Spur gears in a robot's drives sit keyed on 11 mm shafts. This part holds a gear on the end of its shaft.

- The gear has an 11 mm bore, chamfered 0.3 mm, with a 4 mm keyway. Its face stands 0.5 to 2 mm beyond the shaft's end.
- The shaft's end has a central M4 thread. The screw's head is 7 mm across and 4 mm high, and pulls with up to 4 kN.
- In one place there are 8.5 mm from the gear's face to the wall, for this part and the screw head together. In another there are only 4.5 mm for this part, and the head has a 9.5 mm pocket. Elsewhere the part may dip into a 16 mm bore.
- It turns with the shaft, in oil or grease, so no loose burrs.
- 12,000 a year: eight in each of 1,500 robots.

The shaft stops short of the gear's face, so the plate bridges the bore and is bent by the screw. I make it a 14 mm disc, which bears 1.2 mm wide round the chamfered bore and clears the 16 mm recess by 1 mm all round.

The head presses at about 5.75 mm diameter and the gear supports at about 12.8, a lever of 3.5 mm. That gives 4,000 × 3.5 / 2π = 2,230 N mm on a section 4.75 wide and 3 thick, or about 310 MPa. Mild steel would dish and lose the clamping force. Wear steel of 450 HB stays flat at 3 mm, and plate and head together use 7 of the 8.5 mm. Where only 4.5 mm is free, the plate leaves 1.5.

The outline is a disc with one 4.5 mm hole, so it is laser-cut from plate and deburred. It runs in lubricant and needs no coating.

The model, in CadQuery:

```python
"""Small end plate."""

import cadquery as cq

CLEAR = {3: 3.4, 4: 4.5, 5: 5.5, 6: 6.6, 8: 9, 10: 11, 12: 13.5}
END_PLATES = {4: ("Small end plate", 14, 3, 12), 6: ("Large end plate", 24, 4, 16)}  # for each screw: piece, diameter, thickness, screw's length

m = 4

_, across, thick, _ = END_PLATES[m]

result = cq.Workplane("XY").circle(across / 2).circle(CLEAR[m] / 2).extrude(thick)
```
